- 3,000 a year, for the front guide of an electric actuator's rod.
- The rod is hard chromed, 39.92 mm in diameter, and slides 100 mm at 70 mm/s.
- The seat is a 47.00 mm bore in an aluminium cover, 14.4 mm deep from the cover's rear face, with a 45 mm step at its bottom.
- A piston can strike that rear face, so nothing may stand out of the seat.
- Payloads have their own guide. What remains is the rod's weight when level, about 20 N here at full stroke.
- A lip seal in front keeps out most of the dust.
- Rod play wanted: 0.05 to 0.1 mm on diameter.

A hard chromed rod at low speed suits phosphor bronze, turned from tube. Solid bronze wears if it runs dry, so the rod and the bore must be greased at assembly. The pressure is slight: 20 N / (40 × 13.2) = 0.04 MPa.

The outside is 47.08 mm, 0.08 mm tight in its seat, so the bushing needs no other fixing. Pressing it in closes the bore. I allow 0.05 mm for this and turn the bore to 40.05, which should leave 40.00 and a play of 0.08 mm on the rod. The first pressed pieces must confirm that closure.

At 14 mm long it rests on the step and ends 0.4 mm below the cover's face, out of the piston's reach. Chamfers of 0.4 mm at all edges lead it into the seat and the rod into the bore. The wall is 3.5 mm.

The part in CadQuery (millimetres):

```python
"""Bushing."""

import cadquery as cq

ROD_D = 40
BUSH_D = 47
BUSH_L = 14
BUSH_TIGHT, BUSH_CLOSES = 0.08, 0.05  # pressing closes the bushing's bore, which is turned so much larger


def sleeve(bore, outside, length, chamfer):
    return (
        cq.Workplane("XY")
        .circle(outside / 2)
        .circle(bore / 2)
        .extrude(length)
        .edges("%CIRCLE")
        .chamfer(chamfer)
    )


result = sleeve(ROD_D + BUSH_CLOSES, BUSH_D + BUSH_TIGHT, BUSH_L, 0.4)
```
